This sheet closes the back of a floor scrubber's body and frames its service door. It fits between side sheets 550 mm apart. Measure from a level knee line, 89 mm above the plate that the body stands on: below it the wall is upright, above it leans 12° forward. The side sheets end 343 mm up the slope; in line with each, a corner piece welded to this wall carries on to 376 mm. What stands higher may reach 2 mm over these pieces.

The door is 384 mm wide and lies 24 mm inside the wall's outer face, from below the knee to 314 mm up the slope. Its latch cam turns up 13 mm past the door's top edge and must hook behind an edge 36 mm in. A jamb is welded to each side of the doorway; its flange, which the door shuts on, reaches 15 mm into the opening, 26 mm in, and the head's fold must clear it. Ahead stands a console whose rear face is 24 mm from the wall's outer face at 447 mm up and 56 mm at 374 mm up, measured along its 15.5° slope; that gap must be covered. A lamp with a 22 mm barrel and a 40 mm head goes above the door. Yearly: 300, hosed down often.

One blank does it all but for two small strips at the rim: 2 mm S235, cut by laser, folded, welded between the side sheets and powder coated. Cut edges are broken by 0.3 mm, since hands reach through here.

The doorway is 390 mm wide, which gives the door 3 mm a side and leaves two legs of 80 mm. Each leg is folded by 12° at the knee, so that its foot stands upright and stops just above the plate.

Along the doorway's head the sheet turns inward by 36 mm. That fold is the edge the latch hooks behind, and it stiffens the narrow part over the opening.

The upper rim has a level top and two slanting shoulders. From each, a flange runs forward along the console's slope and ends 1 to 4 mm short of it, so no separate hood is needed. Alone they would leave a slot 7 to 9 mm wide and about 20 mm long open between them at each of the rim's two upper corners, so a strip of 2 mm sheet, 8 by 20 mm, is welded into each before the wall is coated. The lamp's 22.3 mm hole sits on the centre line, 404 mm up, between doorway and rim.

CAD program (CadQuery, mm):

```python
"""Rear wall, drawn where it stands in the machine: x runs rearward, y to the right, z up from the floor.
The knee line, on the wall's outer face, is at x = 937, z = 670."""

import math
import cadquery as cq


def sin(angle):
    return math.sin(math.radians(angle))


def cos(angle):
    return math.cos(math.radians(angle))


def frame(at, z, x):
    """The place whose origin is at and whose z axis points along z."""
    return cq.Location(cq.Plane(cq.Vector(at), cq.Vector(x), cq.Vector(z)))


def spot(place, x=0, y=0, z=0):
    """A point of that place, in the coordinates around it."""
    return cq.Vector((place * cq.Location(cq.Vector(x, y, z))).toTuple()[0])


def way(place, x=0, y=0, z=1):
    """A direction of that place, in the coordinates around it."""
    return spot(place, x, y, z) - spot(place)


def local(place, point):
    """A point in the coordinates of that place."""
    return cq.Vector((place.inverse * cq.Location(point)).toTuple()[0])


UP = (0, 0, 1)
CONSOLE_TILT = 15.5
CONSOLE_LENGTH = 426
CONSOLE = cq.Location(cq.Vector(389, 0, 1140), cq.Vector(0, 1, 0), CONSOLE_TILT)
SWITCH_HOLE = 22.3
EDGE_BREAK = 0.3  # on the large sheet pieces whose cut edges a hand meets, brushed in the flat
BOX_TOP = 581
BODY_Y = 275
SKIN_T = 2
BACK_KNEE, BACK_LEAN, BACK_TOP, BACK_SHOULDER, BACK_FLAT = (937, 0, 670), 12, 447, 376, 222
BACK = frame(BACK_KNEE, (cos(BACK_LEAN), 0, sin(BACK_LEAN)), (-sin(BACK_LEAN), 0, cos(BACK_LEAN)))  # x runs up the rear wall
DOORWAY, DOOR_SET_IN, LATCH_GRIP = (319, 195), 24, 10.3
DOORWAY_DEPTH = DOOR_SET_IN + LATCH_GRIP - 0.3 + SKIN_T
REAR_LAMP = BACK * cq.Location(cq.Vector(404, 0, 0))

sheet, (top, half), ahead = BACK * cq.Location(cq.Vector(0, 0, -SKIN_T)), DOORWAY, way(CONSOLE, -1, 0, 0)
rim = [(BACK_SHOULDER - 2, -BODY_Y), (BACK_TOP, -BACK_FLAT), (BACK_TOP, BACK_FLAT), (BACK_SHOULDER - 2, BODY_Y)]


def fold(a, b, angle):
    """Bends the sheet inward at the edge a to b (the sheet lies left of the edge).
    Gives the bend and the place of the leg that follows it."""
    edge = a - b
    root = sheet * frame(b, UP, edge)
    bend = (
        cq.Workplane("XZ")
        .rect(edge.Length, SKIN_T, centered=False)
        .revolve(angle, (0, -SKIN_T), (-1, -SKIN_T))
    )
    tip = (
        root
        * cq.Location(cq.Vector(0, 0, -SKIN_T), cq.Vector(1, 0, 0), -angle)
        * cq.Location(cq.Vector(0, 0, SKIN_T))
    )
    return cq.Workplane(obj=bend.val().moved(root)), tip


def flange(a, b, angle, leg):
    """Folds a leg with round corners from the edge a to b."""
    a, b = cq.Vector(a), cq.Vector(b)
    bend, tip = fold(a, b, angle)
    plate = (
        cq.Workplane()
        .box((a - b).Length, leg, SKIN_T, centered=False)
        .edges("|Z and >Y")
        .fillet(min(leg / 2, 4))
    )
    return bend.union(cq.Workplane(obj=plate.val().moved(tip)))


def hood(a, b):
    """A flange from the edge a to b that runs forward to the console."""
    a, b = cq.Vector(a), cq.Vector(b)
    u = (b - a).normalized()
    a, b, out = a + u * 3, b - u * 3, way(sheet, u.y, -u.x, 0)
    angle = math.degrees(math.atan2(-ahead.dot(way(sheet)), ahead.dot(out)))
    bend, tip = fold(a, b, angle)
    length = (a - b).Length

    corners = []
    for x in (length, 0):
        end = spot(tip, x, 0, SKIN_T)
        corner = local(tip, end + ahead * (local(CONSOLE, end).x - CONSOLE_LENGTH - 0.5))
        corners.append((corner.x, corner.y))
    plate = cq.Workplane().polyline([(0, 0), (length, 0), *corners]).close().extrude(SKIN_T)
    return bend.union(cq.Workplane(obj=plate.val().moved(tip)))


def break_edges(p, size):
    """Chamfers a sheet's cut edges on both sides, all but the short ones."""
    body = p.val()

    def is_cut(edge):
        if edge.Length() <= 10:
            return False
        middle = edge.positionAt(0.5)
        ways = [face.normalAt(middle) for face in edge.ancestors(body, "Face").Faces()]
        return math.degrees(ways[0].getAngle(ways[-1])) > 45

    return p.edges().filter(is_cut).chamfer(size)


doorway = (
    cq.Workplane()
    .box(top, 2 * half, SKIN_T, centered=(False, True, False))
    .edges("|Z and >X")
    .fillet(15)
)
wall = (
    cq.Workplane()
    .polyline([(0, -BODY_Y), *rim, (0, BODY_Y)])
    .close()
    .extrude(SKIN_T)
    .cut(doorway)
    .cut(cq.Workplane().box(top + 2 * SKIN_T, 2 * (half - 16), SKIN_T, centered=(False, True, False)))
)
p = cq.Workplane(obj=wall.val().moved(sheet))

for a, b in zip(rim, rim[1:]):
    p = p.union(hood(a, b))
for a, b in (((0, BODY_Y), (0, half)), ((0, -half), (0, -BODY_Y))):
    p = p.union(flange(a, b, BACK_LEAN, BACK_KNEE[2] - BOX_TOP - 2))
p = p.union(flange((top + 2 * SKIN_T, half - 18), (top + 2 * SKIN_T, 18 - half), 90, DOORWAY_DEPTH - 2 * SKIN_T))
p = break_edges(p, EDGE_BREAK)
p = p.cut(cq.Workplane(cq.Plane(REAR_LAMP)).circle(SWITCH_HOLE / 2).extrude(-5))

for s in (-1, 1):  # a strip, 8 by 20, welded into the slot between the flanges at each upper corner
    corner = frame(spot(sheet, BACK_TOP, s * (BACK_FLAT + 0.3)), ahead, way(CONSOLE))
    turn = cq.Location(cq.Vector(0, 0, 0), cq.Vector(0, 0, 1), -s * 25)
    strip = cq.Workplane().box(SKIN_T, 8, 20, centered=(True, True, False)).translate((0, 0, -0.8))
    p = p.union(cq.Workplane(obj=strip.val().moved(corner * turn)))

result = p
```
